A flail's hollow arms are open on their outer sides, and one of them holds a toothed belt that must be kept clean yet reachable. This is the long middle piece of the lid: the arm is 160 mm high, and rounded end pieces, 2 mm thick, join it along upright edges 309 mm before and behind its centre. It lies on a foam seal that works at 2 mm thickness, over a steel rim with M5 threads 72 mm above and below the centreline, at 0, ±125 and ±250 mm along it. Mud, rain and thrown soil reach it; 40 are needed a year.

The lid comes off for every job on the belt, so I keep it light: 5052 aluminium sheet, which stands weather and welds well to the end pieces. At 2 mm it matches them, so the seams can be dressed flat for the foam.

It is a plain laser-cut rectangle of 618 × 160 mm with ten holes. Ordinary screws would crush the foam unevenly. I use shoulder screws with a shoulder 7 mm in diameter and 4 mm long: 2 mm of sheet and 2 mm of foam fill it exactly, however hard the screw is tightened. The holes are 8 mm, so the welded lid still takes all its screws if the seams have drawn it by half a millimetre.

CAD program (OpenSCAD, mm):

```openscad
// Side cover. x runs to the rear along the arm and y up; the cover's centre lies at x = 371, y = 0.

$fn = 96;

SHOULDER_D = 7;  // shoulder of the M5 screws
ARM_L = 750;
ARM_H = 160;
COVER_T = 2;
FACET_OFF = 80;
ROOT_OFF = 72;
ARM_SPAN = ARM_L + ROOT_OFF - FACET_OFF;  // the arm's outline repeats, turned, about half of this
RIM_EDGE = 8;
SEAM_A = 62;
COVER_PITCH = 125;
SCREW_B = ARM_H / 2 - RIM_EDGE;
SIDE_SCREWS = [for (k = [-2:2], b = [SCREW_B, -SCREW_B]) [ARM_SPAN / 2 + k * COVER_PITCH, b]];

start = SEAM_A;
end = ARM_SPAN - SEAM_A;

linear_extrude(height = COVER_T)
    difference() {
        translate([start, -ARM_H / 2])
            square([end - start, ARM_H]);
        for (p = SIDE_SCREWS)
            translate(p)
                circle(r = SHOULDER_D / 2 + 0.5);
    }
```
